At the rear of each track of a 290 kg robot, a free-running drum turns the rubber belt round at up to 179 rpm, in mud and washing water; 60 are needed a year. Measured outboard from the drum's inner face, the belt's middle is at 60 mm, it is 138 wide, needs a running diameter of 200, and has two rows of lugs 16 high, at 27 to 43 and 77 to 93; the fixed spindle carries two 30 × 62 × 16 ball bearings that start at 9 and 54, and a 40 × 62 × 7 lip seal at 0. A bump can put 2.8 kN at 112 mm, the belt's pull 2.2 kN at 60, and a sealed cover, 96 across with three 5.5 mm holes on an 84 circle, closes the outboard end, where a washer and screw on the spindle reach 77.

Belt and bearings fix the drum at both ends, and the shape between them is mine.

It is 120 mm wide, with two grooves 34 mm wide and 160 in diameter. The lugs, 16 high, clear the groove floor by 4 mm. The 22 mm middle rim guides the belt with 6 mm of play to each row.

Both bearings sit in 61.98 mm bores for a tight fit, against a web bored to 56. The lip seal shares the inner bore. With the bump on the outer rim, the outer bearing carries 2.8 kN × 95.5 / 45 = 6 kN, 7 with the belt's pull, against a 6206's static 11.

A recess 120 wide and 40 deep takes out some 0.9 kg and hides the cover from knocks. Its floor, at 80 mm, clears the washer and has three blind M5 threads.

I turn it from 6061 billet in two chuckings. Steel would weigh nearly three times as much. Anodising protects it from the wet.

The model, in CadQuery:

```python
"""Idler."""

import math
import cadquery as cq

CORE = {3: 2.5, 4: 3.3, 5: 4.2, 6: 5, 8: 6.8, 10: 8.5}
WHEEL_D = 200
WHEEL_W = 120
RIM_W = 15
DRIVE_BEARING = (30, 62, 16)
MIDDLE_RIM_W, GROOVE_D, IDLER_RECESS_D, IDLER_RECESS_DEPTH = 22, 160, 120, 40
IDLER_BEARING = DRIVE_BEARING
IDLER_SEAT_Z, SPACER_L = 9, 29  # the belt's middle, at 60, lies between the bearings' middles, at 17 and 62
IDLER_CAP_PCD = 84


def section(corners):
    """The half section of a round piece through corners (r, z) or (r, z, chamfer)."""
    points = []
    for before, corner, after in zip([corners[-1], *corners], corners, [*corners[1:], corners[0]]):
        here = cq.Vector(*corner[:2])
        if len(corner) == 3:
            points += [here + (cq.Vector(*c[:2]) - here).normalized() * corner[2] for c in (before, after)]
        else:
            points.append(here)
    return cq.Workplane("XZ").polyline([(p.x, p.y) for p in points]).close()


def drill_point(d):
    return d / 2 / math.tan(math.radians(59))


def tapped(places, d, depth, drilled):
    """Blind threads that run down from each place."""
    core = CORE[d]
    hole = (
        section([(0, 0), (d / 2, 0), (d / 2, -depth), (core / 2, -depth), (core / 2, -drilled), (0, -drilled - drill_point(core))])
        .revolve(360, (0, 0, 0), (0, 1, 0))
        .val()
    )
    return places.eachpoint(lambda place: hole.moved(place), True)


IDLER_GROOVES = [(RIM_W, (WHEEL_W - MIDDLE_RIM_W) / 2), ((WHEEL_W + MIDDLE_RIM_W) / 2, WHEEL_W - RIM_W)]
IDLER_FLOOR = WHEEL_W - IDLER_RECESS_DEPTH
IDLER_WEB = (IDLER_SEAT_Z + IDLER_BEARING[2], IDLER_SEAT_Z + IDLER_BEARING[2] + SPACER_L)
IDLER_CAP_TAP = (10, 14)

r, seat = WHEEL_D / 2, (IDLER_BEARING[1] - 0.02) / 2  # N7
grooves = [corner for a, b in IDLER_GROOVES for corner in ((r, a, 1), (GROOVE_D / 2, a), (GROOVE_D / 2, b), (r, b, 1))]
cap_holes = cq.Workplane("XY", origin=(0, 0, IDLER_FLOOR)).polarArray(IDLER_CAP_PCD / 2, 180, 360, 3)

idler = (
    section([(seat, 0, 1), (r, 0, 1), *grooves, (r, WHEEL_W, 1), (IDLER_RECESS_D / 2, WHEEL_W, 1), (IDLER_RECESS_D / 2, IDLER_FLOOR), (seat, IDLER_FLOOR, 1),
             (seat, IDLER_WEB[1]), (seat - 3, IDLER_WEB[1]), (seat - 3, IDLER_WEB[0]), (seat, IDLER_WEB[0])])
    .revolve(360, (0, 0, 0), (0, 1, 0))
    .cut(tapped(cap_holes, 5, *IDLER_CAP_TAP))
)

result = idler
```
